Design the fork that lowers a 500 g test weight onto its seat inside a balance, drops clear of it, and lifts it again.

Datum: the pivot axis, a 4 mm rod across the middle plane. It is held in a bracket 76 mm wide inside. Two clips on the rod, 68.1 mm apart, keep the fork in the middle.

- **Weight:** 8 mm journals, 45 mm ahead of the pivot and level with it when lifted. The body between them is 61 mm long, and a cone at each end, 14 mm across at its root and 1.4 mm long, leads down to the journal; thick ends start 49 mm from the middle. It lands after sinking 2.2 mm.
- **Cam:** below the fork, 20 mm ahead of the pivot and 26 to 36 mm right of the middle. Its top is 15.5 mm below the pivot and sinks 2 mm.
- **In the way:** the seat, within 20 mm of the middle, ends 30 mm ahead of the pivot. Two posts near the middle stand up to 10.2 mm ahead of it.

Weight and hold-down spring press with 4.9 + 1.7 = 6.6 N. The fork must follow the cam down unaided. Dry air, 10 to 30 °C; 4,000 a year.

Two cheeks and a bridge do this job, so I cut the fork from 1.5 mm stainless 304 and bend it to a U, 67.5 mm wide outside.

The cam acts at 20 mm and the weight at 45 mm. The cam's 2 mm thus becomes about 4.3 mm at the weight. It lands after 2.2 mm, and the fork drops another 2.1 mm clear. The price is a cam force of 6.6 x 45 / 20 = 15 N.

Right-angled notches centre the journals, so the weight starts from the same place each time. The cheeks stand 1.75 mm clear of its body at either end, but only 0.35 mm clear of the cones where these meet the journals. The cones thus keep the weight from wandering sideways, and as the fork drops clear the gap to them grows to 1 mm.

The bridge is the face that rides on the cam. It is only 15 mm wide, from 13 to 28 mm ahead of the pivot: 2 mm from the seat and 2.8 mm from the posts, which shrinks to 1.3 mm as the fork swings down. Elsewhere the cheeks' lower edges lie 3.7 mm above the bridge's underside, clear of the bends.

The pivot holes are 4.2 mm, so the fork turns freely and falls by its own weight.

CAD program (build123d, mm):

```python
"""Lifting fork. The pivot axis runs along x at y = 77, z = 52.5; ahead is toward -y, up is +z."""

from math import sqrt
from build123d import *

WEIGHT_Y = 32
WEIGHT_Z = 52.5
TRUNNION_D = 8
SHEET = 1.5
CAM_Y = 57
CAM_Z = 30
CAM_D = 12
THROW = 1
FORK_W = 67.5
FORK_Y = 77
FORK_Z = CAM_Z + THROW + CAM_D / 2
AXLE_D = 4


def channel(width, height, t, radius=None):
    """The section of sheet bent to a U, standing on the origin."""
    radius = radius or t
    with BuildSketch() as section:
        with Locations((0, height)):
            RectangleRounded(width, 2 * height, radius + t)
            RectangleRounded(width - 2 * t, 2 * (height - t), radius, mode=Mode.SUBTRACT)
        Rectangle(2 * width, 2 * height, mode=Mode.INTERSECT)
    return section.sketch


def vee(z, d):
    """A right-angled notch, in y and z, in which a round of diameter d lies at height z."""
    with BuildSketch() as notch:
        with Locations((WEIGHT_Y, z - d / sqrt(2))):
            Polygon((0, 0), (15, 15), (-15, 15), align=None)
    return Plane.YZ * notch.sketch


tip, tail, low = WEIGHT_Y - 10, FORK_Y + 6, FORK_Z + 3.7
with BuildPart() as fork:
    with BuildSketch(Plane.XZ):
        with Locations((0, FORK_Z)):
            add(channel(FORK_W, 25, SHEET))
    extrude(amount=-tail)
    with BuildSketch(Plane.YZ):
        Polygon((tip, low), (CAM_Y - 8, low), (CAM_Y - 8, FORK_Z), (CAM_Y + 7, FORK_Z), (CAM_Y + 7, low), (tail, low), (tail, WEIGHT_Z + 5),
                (CAM_Y, WEIGHT_Z + 5), (WEIGHT_Y + 10, WEIGHT_Z + 1), (tip, WEIGHT_Z + 1), align=None)
        with Locations((FORK_Y, WEIGHT_Z)):
            Circle(AXLE_D / 2 + 0.1, mode=Mode.SUBTRACT)
    extrude(amount=FORK_W, both=True, mode=Mode.INTERSECT)
    extrude(vee(WEIGHT_Z, TRUNNION_D), FORK_W, both=True, mode=Mode.SUBTRACT)

result = fork.part
```
